This fixed spindle carries the turning drum of a crawler's final drive. Positions run along the axis from the sprocket's middle plane, outboard positive. At −104 mm it meets the frame plate, which has a 264 mm bore, 25 mm deep, and thirty M16 screws on a 304 mm circle. A motor with a 165 mm pilot, 24 mm long, enters at −128 mm; four M16 screws on a 220 mm circle hold it, and its body inside is 150 mm across. Two opposed taper roller bearings, bore 196.85 mm, have their cone backs at −37 and 38.6 mm; an M190x3 nut sets them. A planet carrier with 28 spline teeth of module 5, between 8 and 39 mm, and a 154 mm pilot outboard of them, brings 39 kN m. A 306 mm face seal faces −54 mm. The chain pulls 120 kN at 0. Make 200 a year, for mud and oil.

The part is a stepped tube with a flange, hollow for the motor. At this number I cast it in ductile iron on a sand core, which leaves the 158 mm motor room as cast. The lathe then cuts the seats from both ends, and the spline is broached.

Torque runs from the spline to the flange. The thinnest full section is under the bearings, 197 mm outside and 158 mm inside, where 39 kN m gives 45 MPa of shear.

The flange is 340 mm across and 50 mm thick, deep enough for blind M16 threads on one side and the seal's groove on the other. With 80 kN in each screw and friction of 0.15, thirty screws hold 55 kN m, so no dowels are needed.

The cones slide on their seats with 0.08 mm of play, so the nut can set the preload. Twelve small radial holes in the thread take the dog of a locking screw.

CAD program (FreeCAD, mm):

```python
"""Spindle. Stands still: it carries the motor inside, the bearings outside, and holds the second carrier by a spline."""

import FreeCAD as App
import Part
from FreeCAD import Vector
from math import acos, cos, degrees, pi, radians, sin, tan

CAST_STOCK = 3
SPIGOT_PLAY = 0.25
BEARING_ID = 196.85
BEARING_W = 28.575
CONE_SEAT_D = BEARING_ID - 0.08
BEARING_Z = -37
HUB_SHOULDER_Z = 10
CONE_SHOULDER_D = 216
DRIVE_SEAL_D, DRIVE_SEAL_ID, DRIVE_SEAL_GROOVE_D, DRIVE_SEAL_H = 306, 270, 232, 16
FLANGE_D, FLANGE_Z = 340, (-104, -54)  # the spindle's flange, within the lathe's swing
FRAME_SPIGOT_D, SPINDLE_BACK, SPINDLE_NOSE = 264, -128, 59
FRAME_SCREWS, FRAME_SCREW_R = 30, 152
NUT_THREAD = 190
NUT_H = 18
NUT_Z = HUB_SHOULDER_Z + BEARING_W
LOCK_SEAT = (6.5, 5)
LOCK_SEATS = 12
MOTOR_PILOT_D, MOTOR_PILOT_L, MOTOR_ROOM_D, MOTOR_ROOM_Z = 165, 30, 158, 6
MOTOR_SCREWS = 4
MOTOR_SCREW_R = 110
PRESSURE_ANGLE = radians(20)
SPINDLE_THREAD_L = 23
SPLINE_PILOT_D = 154  # centres the second carrier
SPLINE_MODULE = 5
SPLINE_TEETH = 28
SPLINE_Z = (8, 39)
SEAL_GAP = 2
LEAD_IN = 1.5
COARSE = {4: 0.7, 8: 1.25, 10: 1.5, 12: 1.75, 14: 2, 16: 2, 20: 2.5, 24: 3}
DRILL_POINT, TWIST_POINT = tan(radians(20)), tan(radians(31))  # depth of a carbide drill's and a twist drill's point per mm of radius


def section(corners):
    """A half section through corners (radius, z), or (radius, z, rounding) where one is rounded, to revolve about z."""
    spots = [Vector(c[0], 0, c[1]) for c in corners]
    bends = []
    for k, corner in enumerate(corners):
        back, ahead = ((spots[j] - spots[k]).normalize() for j in (k - 1, (k + 1) % len(spots)))
        half, r = acos(max(-1, back.dot(ahead))) / 2, corner[2] if len(corner) > 2 else 0
        crown = spots[k] + (back + ahead).normalize() * (r / sin(half) - r) if r else None
        bends.append((spots[k] + back * (r / tan(half)), crown, spots[k] + ahead * (r / tan(half))))
    edges = []
    for (a, crown, b), following in zip(bends, bends[1:] + bends[:1]):
        if crown is not None:
            edges.append(Part.Arc(a, crown, b).toShape())
        if (following[0] - b).Length > 1e-6:
            edges.append(Part.LineSegment(b, following[0]).toShape())
    return Part.Face(Part.Wire(edges))


def revolved(corners):
    return section(corners).revolve(Vector(0, 0, 0), Vector(0, 0, 1), 360)


def polar(r, angle, z=0):
    return Vector(r * cos(radians(angle)), r * sin(radians(angle)), z)


def circle_of(r, count, first=0, z=0):
    return [polar(r, first + k * 360 / count, z) for k in range(count)]


def blind_hole(d, depth, pitch=0, point=DRILL_POINT):
    """A blind hole from z = 0 down. With a pitch it is tapped so deep, and drilled three pitches further."""
    core, floor = (d - pitch) / 2, depth + 3 * pitch
    steps = [(d / 2, -depth), (core, -depth)] if pitch else []
    return revolved([(0, 0), (d / 2, 0), *steps, (core, -floor), (0, -floor - core * point)])


def flank(module, teeth, thicker, low, high):
    """Points (radius, degrees from the tooth's middle) up an involute flank of 20 degrees."""
    pitch_r = module * teeth / 2
    base, involute = pitch_r * cos(PRESSURE_ANGLE), lambda a: tan(a) - a
    half = (pi * module / 2 + thicker) / (2 * pitch_r) + involute(PRESSURE_ANGLE)
    low = max(low, base)
    return [(r, degrees(half - involute(acos(base / r)))) for r in (low + (high - low) * (k / 6) ** 1.5 for k in range(7))]


def toothed(module, teeth, socket):
    """The outline of the hole that takes a gear's teeth, a tooth on +x. socket is its backlash."""
    side = flank(module, teeth, socket, socket_r(module, teeth), tip_r(module, teeth) + module / 4)
    (root, toe), (tip, crest), step, edges = side[0], side[-1], 360 / teeth, []
    for middle in (k * step for k in range(teeth)):
        rising, falling = Part.BSplineCurve(), Part.BSplineCurve()
        rising.interpolate([polar(r, middle - a) for r, a in side])
        falling.interpolate([polar(r, middle + a) for r, a in side])
        edges += [
            rising.toShape(),
            Part.Arc(*(polar(tip, middle + a) for a in (-crest, 0, crest))).toShape(),
            falling.toShape(),
            Part.Arc(*(polar(root, middle + a) for a in (toe, step / 2, step - toe))).toShape(),
        ]
    return Part.Face(Part.Wire(edges))


def tip_r(module, teeth):
    return module * (teeth / 2 + 1)


def socket_r(module, teeth):
    return module * (teeth / 2 - 0.8)


def spindle_section():
    """What the lathe leaves, but for the seal's groove."""
    seat, thread, spigot, pilot, minor = CONE_SEAT_D / 2, NUT_THREAD / 2, (FRAME_SPIGOT_D - SPIGOT_PLAY) / 2, MOTOR_PILOT_D / 2, socket_r(SPLINE_MODULE, SPLINE_TEETH) - 0.5
    mouth = SPLINE_PILOT_D / 2
    return [(pilot + 1.5, SPINDLE_BACK), (spigot - 1, SPINDLE_BACK), (spigot, SPINDLE_BACK + 1), (spigot, FLANGE_Z[0]), (FLANGE_D / 2 - 1, FLANGE_Z[0]),
            (FLANGE_D / 2, FLANGE_Z[0] + 1), (FLANGE_D / 2, FLANGE_Z[1] - 1), (FLANGE_D / 2 - 1, FLANGE_Z[1]), (CONE_SHOULDER_D / 2, FLANGE_Z[1]),
            (CONE_SHOULDER_D / 2, BEARING_Z), (seat, BEARING_Z), (seat, NUT_Z - 5), (seat - 1, NUT_Z - 4), (thread - 2.5, NUT_Z - 4), (thread - 2.5, NUT_Z + 2),
            (thread, NUT_Z + 2), (thread, SPINDLE_NOSE - 2), (thread - 2, SPINDLE_NOSE), (mouth, SPINDLE_NOSE), (mouth, SPLINE_Z[1] + 2), (minor, SPLINE_Z[1] + 2), (minor, MOTOR_ROOM_Z - 10),
            (MOTOR_ROOM_D / 2 - 1, MOTOR_ROOM_Z - 20), (MOTOR_ROOM_D / 2 - 1, SPINDLE_BACK + MOTOR_PILOT_L), (pilot, SPINDLE_BACK + MOTOR_PILOT_L), (pilot, SPINDLE_BACK + 3)]


def spindle_core():
    """Leaves the motor's room as cast, and stock in the spline's bore; its prints stand out at both ends."""
    room, neck = MOTOR_ROOM_D / 2, socket_r(SPLINE_MODULE, SPLINE_TEETH) - 0.5 - CAST_STOCK
    return [(0, SPINDLE_BACK - 40), (room - 3, SPINDLE_BACK - 40), (room, SPINDLE_BACK), (room, MOTOR_ROOM_Z - 10, 6), (neck, MOTOR_ROOM_Z + 2), (neck, SPINDLE_NOSE),
            (neck - 3, SPINDLE_NOSE + 40), (0, SPINDLE_NOSE + 40)]


def seal_groove():
    """As cast in the spindle's flange; its outer wall is then bored."""
    inner, outer, top, floor = DRIVE_SEAL_GROOVE_D / 2, DRIVE_SEAL_D / 2 - CAST_STOCK, FLANGE_Z[1] + CAST_STOCK, FLANGE_Z[1] - DRIVE_SEAL_H
    return [(outer, top), (outer - 1, floor, 3), (inner + 1, floor, 3), (inner, top)]


def seal_lead_in():
    return [(DRIVE_SEAL_D / 2 + LEAD_IN, FLANGE_Z[1]), (DRIVE_SEAL_D / 2, FLANGE_Z[1] - LEAD_IN)]


def seal_bore():
    floor = FLANGE_Z[1] + SEAL_GAP / 2 - DRIVE_SEAL_H
    return [(DRIVE_SEAL_ID / 2, FLANGE_Z[1]), *seal_lead_in(), (DRIVE_SEAL_D / 2, floor), (DRIVE_SEAL_ID / 2, floor)]


spindle = revolved(spindle_section())
for corners in (spindle_core(), seal_groove(), seal_bore()):
    spindle = spindle.cut(revolved(corners))

outline = toothed(SPLINE_MODULE, SPLINE_TEETH, socket=0.1)
spline = outline.extrude(Vector(0, 0, SPINDLE_NOSE)).fuse(outline.extrude(Vector(0, 0, -SPINDLE_NOSE))).removeSplitter()
spindle = spindle.cut(spline)

holes = []
screw_hole = blind_hole(16, SPINDLE_THREAD_L, COARSE[16])
upward = App.Rotation(Vector(1, 0, 0), 180)
for spot in circle_of(FRAME_SCREW_R, FRAME_SCREWS, z=FLANGE_Z[0]) + circle_of(MOTOR_SCREW_R, MOTOR_SCREWS, 45, SPINDLE_BACK):
    holes.append(screw_hole.transformed(App.Placement(spot, upward).toMatrix()))

lock_seat = blind_hole(*LOCK_SEAT, point=TWIST_POINT)
for k in range(LOCK_SEATS):
    angle = k * 360 / LOCK_SEATS
    inward = App.Rotation(Vector(0, 0, 1), angle) * App.Rotation(Vector(0, 1, 0), 90)
    holes.append(lock_seat.transformed(App.Placement(polar(NUT_THREAD / 2, angle, NUT_Z + NUT_H / 2), inward).toMatrix()))
spindle = spindle.cut(holes)

result = spindle
Part.show(result)
```
